Between a gripper's air cylinder and its wedge chamber, the piston rod needs a guide and a seal.

- Rod: hardened and ground steel, 7.95 mm, stroke 8 mm, speed 160 mm/s.
- Side load up to 595 N, when one jaw alone meets the work.
- Housing: aluminium roof 5 mm thick with a 13 H7 hole, entered from the cylinder below.
- Seal: X-ring 7.65 × 1.78 mm, against 8 bar from below.
- End stop: at the top of its stroke the piston must be stopped 3.5 mm below the roof, with up to 684 N. The room there is a magnet's bore, 21 mm across.
- Above the roof the wedge comes down to 0.3 mm, so nothing may stand proud.
- Grease at assembly only. Yearly need: 600.

A sparsely greased rod with a high side load wants a bearing metal, so the bush is turned from phosphor bronze. Seat, bore and seal groove come from one chucking and stay concentric.

The 8 mm bore has a land above the seal about 5.1 mm long. The side load gives 595 / (8 × 5.1) = 15 MPa there on average.

A flange 15 mm across and 3.5 mm thick does two jobs. It stops the piston, pressing the bush further into its seat, and it houses the X-ring. The groove is 11.1 mm across, which squeezes the ring 12% and leaves almost 2 mm of wall; in the 13 mm sleeve only 1 mm would remain.

The sleeve is 13.03 mm for a light press fit, helped by retaining compound. At 8.5 mm overall the bush ends flush with the roof.

The model, in CadQuery:

```python
"""Rod bush. Stands on its flange, which holds the rod seal; the land above the seal guides the wedge."""

import cadquery as cq

STROKE = 8  # of each jaw, and of the piston
LEAD = 0.3  # lead-in of seats and spigots
BOTTOM_Z, ROOF_T = 5.5, 5  # top of the rear cover, and the wall over the bore
PISTON_T = 5
END_GAP = 0.5
HUB_H = 2
PISTON_Z, PISTON_H = BOTTOM_Z + END_GAP - HUB_H, HUB_H + PISTON_T
ROOF_Z = BOTTOM_Z + PISTON_T + 2 * END_GAP + STROKE
CHAMBER_Z = ROOF_Z + ROOF_T
X_GROOVE_W = 2.15
ROD_GROOVE_D = 11.1
MAGNET_T = 3
CUP_Z = PISTON_Z + PISTON_H - MAGNET_T
ROD_BORE, BUSH_SEAT_D, BUSH_PRESS = 8, 13, 0.03  # both H7
BUSH_FLANGE_D, BUSH_LAND, BUSH_LEAD = 15, 0.9, 0.6
BUSH_Z = CUP_Z + STROKE
BUSH_FLANGE_T, BUSH_L = ROOF_Z - BUSH_Z, CHAMBER_Z - BUSH_Z

r, groove, flange, sleeve = ROD_BORE / 2, ROD_GROOVE_D / 2, BUSH_FLANGE_D / 2, (BUSH_SEAT_D + BUSH_PRESS) / 2
bush = (
    cq.Workplane("XZ")
    .polyline([
        (r, 0), (flange - LEAD, 0), (flange, LEAD), (flange, BUSH_FLANGE_T), (sleeve, BUSH_FLANGE_T), (sleeve, BUSH_L - BUSH_LEAD),
        (sleeve - LEAD, BUSH_L), (r + LEAD, BUSH_L), (r, BUSH_L - LEAD),
    ])
    .close()
    .revolve(360, (0, 0, 0), (0, 1, 0))
    .cut(cq.Workplane("XY", origin=(0, 0, BUSH_LAND)).circle(groove).extrude(X_GROOVE_W))
)

result = bush
```
